A robot's lower arm is a welded box with a gearbox at each end. This piece ties the box's two side plates together and carries the gearbox. Datum: the inner face of the near plate, on the joint's axis.

- The far plate, from 113 to 119, has a Ø360.4 hole to weld into. A rim of inside Ø390 surrounds the piece.
- Gearbox, from the far side: flange Ø340 × 30, seated at 79; body Ø284 reaching in to 24. Sixteen M12 × 50 screws on Ø312, first at 11.25°; one Ø12 pin on Ø312 at 22.5°.
- A motor flange, Ø340, follows on top.
- In one of the two places, a welded backing plate, Ø325.6 × 8, lies at the near end, and a stop pin sweeps out to radius 161.
- The seats at both ends of the arm must be parallel after welding.
- Torque 9,000 N m peak. 24 a year.

Welding pulls the arm out of true, so the gearbox's seat can't be finished beforehand. The hub is turned from heavy S355 tube with stock left on seat and bore, welded in, and cut to size with the arm on one fixture plate. Three M6 holes with sunk heads, set between the gearbox screws on Ø312, hold it there.

Outside it is Ø360 and 119 long, from the near plate to the far plate's outer face. Inside there are three steps:

- From the far end, Ø342 takes both Ø340 flanges with 1 mm all round, and leaves a 9 mm wall.
- A land from 45 to 79, bored to 284, centres the body. Its 34 mm hold the M12 threads, of which 20 mm are used. At friction 0.15, each screw needs 24 kN to carry 9,000 N m.
- At the near end, Ø326 takes the backing plate and clears the stop pin by 2 mm. The 17 mm wall there gives the weld a broad foot.

The part in FreeCAD (millimetres):

```python
"""Arm hub."""

import math
import FreeCAD as App
import Part
from FreeCAD import Vector


def polar(radius, angle, z=0):
    return Vector(radius * math.cos(math.radians(angle)), radius * math.sin(math.radians(angle)), z)


WELD_STOCK = 2  # a side, left on each reducer's seat, which is cut to size after welding
ARM_Y0 = -40
ARM_Y1 = 85
ARM_T = 6
ARM_HUB_D = 360
ARM_HUB_RELIEF = 326
DRIVE_Y = 75
CYCLOID_BODY = 284
CYCLOID_FLANGE = 340
CYCLOID_FLANGE_T = 30
CASE_BOLTS = (16, 12, 312)
CASE_DOWEL = 22.5
DOWN = Vector(0, 0, -1)


def drilled(at, d, depth, through=True):
    """A drill that goes down from a point, with a conical tip if the hole is blind."""
    over = 0.5
    tool = Part.makeCylinder(d / 2, depth + over * (2 if through else 1), at - DOWN * over, DOWN)
    if not through:
        tool = tool.fuse(Part.makeCone(d / 2, 0, 0.3 * d, at + DOWN * depth, DOWN))
    return tool


ARM_HUB_L, ARM_HUB_SEAT = ARM_Y1 - ARM_Y0 - ARM_T, DRIVE_Y - CYCLOID_FLANGE_T - ARM_Y0 - ARM_T
ARM_HUB_LAND, ARM_HUB_RECESS = 34, CYCLOID_FLANGE + 2
HUB_FIXTURE_ANGLES = (45, 112.5, 180)  # through hub and near plate, these screws hold the arm on one fixture plate until both seats are cut

count, size, diameter = CASE_BOLTS

# Threads are plain, at their major diameter.
holes = [drilled(polar(diameter / 2, (k + 0.5) * 360 / count, ARM_HUB_SEAT), size, ARM_HUB_LAND) for k in range(count)]
holes.append(drilled(polar(diameter / 2, CASE_DOWEL, ARM_HUB_SEAT), 11.98, 15, through=False))

# For the screws that hold a piece on the mill, with their heads under the face that is cut.
for angle in HUB_FIXTURE_ANGLES:
    at = polar(diameter / 2, angle, ARM_HUB_SEAT + WELD_STOCK)
    holes.append(drilled(at, 16, 10, through=False))
    holes.append(drilled(at, 6.6, ARM_HUB_LAND + WELD_STOCK))

# The half section (radius, z), with its outer corners chamfered
edge = 1
relief, outer, recess, bore = ARM_HUB_RELIEF / 2, ARM_HUB_D / 2, ARM_HUB_RECESS / 2, CYCLOID_BODY / 2
seat, inner = ARM_HUB_SEAT, ARM_HUB_SEAT - ARM_HUB_LAND
profile = [
    (relief + edge, 0), (outer - edge, 0),
    (outer, edge), (outer, ARM_HUB_L - edge),
    (outer - edge, ARM_HUB_L), (recess + edge, ARM_HUB_L),
    (recess, ARM_HUB_L - edge), (recess, seat),
    (bore + edge, seat), (bore, seat - edge),
    (bore, inner + edge), (bore + edge, inner),
    (relief, inner), (relief, edge),
]
section = Part.Face(Part.makePolygon([Vector(r, 0, z) for r, z in profile + profile[:1]]))
piece = section.revolve(Vector(0, 0, 0), Vector(0, 0, 1), 360)

result = piece.cut(holes)
Part.show(result)
```
